A robot's upper body is a stack of decks held by four upright posts. This brief is for the front pair, which also holds compartment liners, shell and sensor panel. Heights are from the post's foot; every hole lies on its middle line and runs fore and aft.

- Foot: stands on a plate with a 5.5 mm hole under the post's axis.
- Rear face: deck tabs with 5.5 mm holes at 34, 339 and 606.7 mm.
- Front face: a sensor bar with 5.5 mm holes at 545 mm.
- M4 screws pass right through from the rear at 82, 182, 387 and 487 mm (liner to front shell) and at 516 and 571 mm (sensor panel). Both faces are clamped there.
- Top: no higher than 621 mm.
- Room: 22 mm square.
- Weight carried: up to 150 N.
- 3,000 a year.

The post is a straight bar with ten cross holes, so I saw it from stock aluminium profile and drill it in a jig. It is 618.7 mm long, which ends it 12 mm above the highest hole and under the limit.

The profile is 20 x 20 mm with slots in two opposite sides only. I turn the slots sideways. Front and rear faces are then solid, and tabs, bar and bosses bear on flat metal. Between the slots runs a web 7.8 mm wide, and every hole passes through it, so clamping can't squeeze the profile shut.

Holes that take a deck tab's or the bar's screw are tapped M5. Those for the through screws are 4.5 mm, to clear M4. The profile's own 4.2 mm bore is the right size for an M5 thread, tapped 16 mm deep at the foot, so the foot screw needs no extra piece.

Weight doesn't decide the section: at a cross hole about 190 mm² is left, and 150 N on that is 0.8 MPa.

The part in build123d (millimetres):

```python
"""Front post."""

from build123d import *

SHEET = 2.28
CLEAR = {3: 3.4, 4: 4.5, 5: 5.5, 6: 6.6}
END_THREAD = 16
BAR_Z = 824
FLOOR_TOP = 279
POST = 20
POST_BORE = 4.2
TAB_HOLE = 12
BAY_ZS = (301, 606)
HEAD_Z = 900
LINER_SCREW_ZS = (60, 160)
PANEL_SCREW_ZS = (795, 850)
UP = (Align.CENTER, Align.CENTER, Align.MIN)
FRONT = Rot(90, 0, 0)


def holes(spots, d):
    """Cuts round holes in the open sketch."""
    with Locations(*spots):
        Circle(d / 2, mode=Mode.SUBTRACT)


POST_L = HEAD_Z - SHEET - FLOOR_TOP
POST_SCREW_ZS = [z + TAB_HOLE for z in BAY_ZS] + [HEAD_Z - SHEET - TAB_HOLE]


def post_section():
    """Outline of a 20 x 20 profile with two slots of 6; screws and bosses bear on its two solid faces."""
    half = [(8.5, -10), (10, -8.5), (10, -3.1), (8.2, -3.1), (8.2, -5.5), (6.6, -5.5), (3.9, -2.8), (3.9, 2.8), (6.6, 5.5), (8.2, 5.5), (8.2, 3.1), (10, 3.1), (10, 8.5), (8.5, 10)]
    return half + [(-x, -y) for x, y in half]


SIDE_POST_HOLES = [(z, 5) for z in POST_SCREW_ZS]
FRONT_POST_HOLES = SIDE_POST_HOLES + [(BAR_Z, 5)] + [(z, CLEAR[4]) for z in [deck + h for deck in BAY_ZS for h in LINER_SCREW_ZS] + list(PANEL_SCREW_ZS)]
cross_holes = FRONT_POST_HOLES

with BuildPart() as bar:
    with BuildSketch():
        Polygon(*post_section(), align=None)
        holes([(0, 0)], POST_BORE)
    extrude(amount=POST_L)
    Cylinder(5 / 2, END_THREAD, align=UP, mode=Mode.SUBTRACT)
    for z, d in cross_holes:
        with Locations(Pos(0, 0, z - FLOOR_TOP) * FRONT):
            Cylinder(d / 2, POST, mode=Mode.SUBTRACT)

result = bar.part
```
